This conductor takes 200 A from the inner end of a reactor's foil winding up to a cable lug at the front.

Datum: heights from the foil's lower edge, depths forward from the conductor's own rear face.

- The aluminium foil is 90 mm high and joins the conductor over that full height.
- The coil's upper end is 98 mm high, and its front is 24 mm forward.
- The cable's M10 lug needs a flat end 25 mm wide, with an 11 mm hole 12.5 mm from the tip. The hole's centre is 45.5 mm forward.
- An earthed lug's corner, rounded to 0.5 mm, is 1 mm behind the rear face and 104.5 mm high. Keep 5.5 mm of air to it.
- Dressing the cable puts 200 N downward on the hole.
- Fusion welding isn't available.
- 6,000 a year are needed.

Hard copper bar of 25 x 4 mm gives the cable lug its width and carries 200 A at 2 A/mm². It is pierced, cropped and bent once, then tinned on the flat end only. Copper can be cold pressure welded to aluminium foil, so no heat is needed. The leg stays bare and is brushed clean just before welding, as tin would spoil the joint.

The upright leg runs the foil's full 90 mm, so the current enters across the whole width. It then turns forward 1 mm above the coil. The flat end reaches 58 mm forward, which puts the hole 21.5 mm clear of the coil's front, with room for a nut and spanner.

The bend sets the clearance. An inner radius of 5 mm makes the outside 9 mm, and that rounded heel passes the earthed lug at 5.7 mm. A square heel would come within about 2 mm.

The cable load acts 43.5 mm from the middle of the leg: 200 x 43.5 / (25 x 4²/6) = 130 MPa, about half the yield of hard copper.

CAD program (CadQuery, mm):

```python
"""Start bar, drawn upside down: the flat end's top face is at z = 0, the foil's lower edge at z = 103. The rear face is at y = 0, and forward is -y."""

import cadquery as cq

STACK = 77
COIL_H = 106
WEDGE_ROOM = 4
FORMER_Y = STACK / 2 + WEDGE_ROOM
FORMER_T = 3
DUCT = 12
STICK_Y = FORMER_Y + FORMER_T + DUCT / 2
DUCT_Y = STICK_Y + DUCT / 2
BARRIER_T = 0.5
FOIL_W = 90
MARGIN = (COIL_H - FOIL_W) / 2
BAR_W, BAR_T, BAR_R = 25, 4, 5
PAD_HOLE, PAD_END = 11, 12.5
TIP_Y = 116
PAD_LIFT = 1  # of the flat end over the coil
START_Y = DUCT_Y + BARRIER_T
START_LEG = COIL_H - MARGIN + PAD_LIFT + BAR_T


def bent_angle(length, leg, flange, thickness, radius):
    """An L with its heel on the x axis: the leg rises along z, the flange runs toward -y."""
    bend = radius + thickness
    return (
        cq.Workplane("YZ")
        .moveTo(0, leg)
        .lineTo(0, bend)
        .tangentArcPoint((-bend, 0), relative=False)
        .lineTo(-flange, 0)
        .lineTo(-flange, thickness)
        .lineTo(-bend, thickness)
        .tangentArcPoint((-thickness, bend), relative=False)
        .lineTo(-thickness, leg)
        .close()
        .extrude(length / 2, both=True)
    )


leg = START_LEG
reach = TIP_Y - START_Y

pad_hole = cq.Workplane("XY").center(0, PAD_END - reach).circle(PAD_HOLE / 2).extrude(BAR_T)
bar = bent_angle(BAR_W, leg, reach, BAR_T, BAR_R).cut(pad_hole)

result = bar
```
